The grip of a small cabinet key, for finger and thumb; it turns the lock a quarter turn and hangs on a ring.

The blade it holds is brass, 2 mm thick. Behind its shoulder the neck is 9 mm wide for 10 mm, then widens to 16 mm between 11 and 20 mm, where it ends. The first 5 mm behind the shoulder must stay bare. The split ring is 17 mm across, of 0.9 mm wire in two turns, and carries both of a lock's keys.

Pulling the key out must never part the two pieces. Expect pockets, drops and greasy hands. 200,000 a year.

Moulding the head straight over the blade needs no glue or rivet, and the plastic closes round the blade's 16 mm wide end, so a pull can't draw it out. ABS is tough enough for drops and cheap.

The head is 4 mm thick, which leaves an even 1 mm over each face of the brass. It is 21 mm wide, so 2.5 mm of plastic stands beside the blade's end, and it gives the fingers a good lever. It starts 7 mm behind the shoulder and is 20.5 mm long.

The ring's hole is 3.4 x 6.5 mm, wide enough for both turns of wire with room to swing. It lies behind the brass, with 1.8 mm of plastic between them and 2.3 mm outside. Corners are rounded to 2.5 mm and the outer edges to 0.9 mm, for the hand and the pocket.

The model, in CadQuery:

```python
"""Key head."""

import cadquery as cq

BLADE_T, NECK_W, NECK_L = 2, 9, 7
BOW_L, BOW_W, BOW_T, EYE_X = 20.5, 21, 4, -23.5


def make_key_tang():
    """The key's neck and tang, which sit in the head."""
    neck, tang = NECK_W / 2, EYE_X + 3.5
    return (
        cq.Workplane("XY")
        .polyline([(0, neck), (-NECK_L - 3, neck), (-NECK_L - 4, 8), (tang, 8),
                   (tang, -8), (-NECK_L - 4, -8), (-NECK_L - 3, -neck), (0, -neck)])
        .close()
        .extrude(BLADE_T / 2, both=True)
        .edges("|Z").filter(lambda e: abs(e.Center().x + NECK_L + 3) < 0.1).fillet(1)
        .edges("|Z").filter(lambda e: e.Center().x < -NECK_L - 3.5).fillet(1.5)
    )


head = (
    cq.Workplane("XY")
    .moveTo(-NECK_L - 3, -BOW_W / 2)
    .threePointArc((-NECK_L, 0), (-NECK_L - 3, BOW_W / 2))
    .lineTo(-NECK_L - BOW_L + 1, BOW_W / 2)
    .threePointArc((-NECK_L - BOW_L, 0), (-NECK_L - BOW_L + 1, -BOW_W / 2))
    .close()
    .extrude(BOW_T / 2, both=True)
    .edges("|Z").fillet(2.5)
    .faces("|Z").edges().fillet(0.9)
)
eye = cq.Workplane("XY").box(3.4, 6.5, 2 * BOW_T).edges("|Z").fillet(1).translate((EYE_X, 0, 0))

result = head.cut(eye).cut(make_key_tang())
```
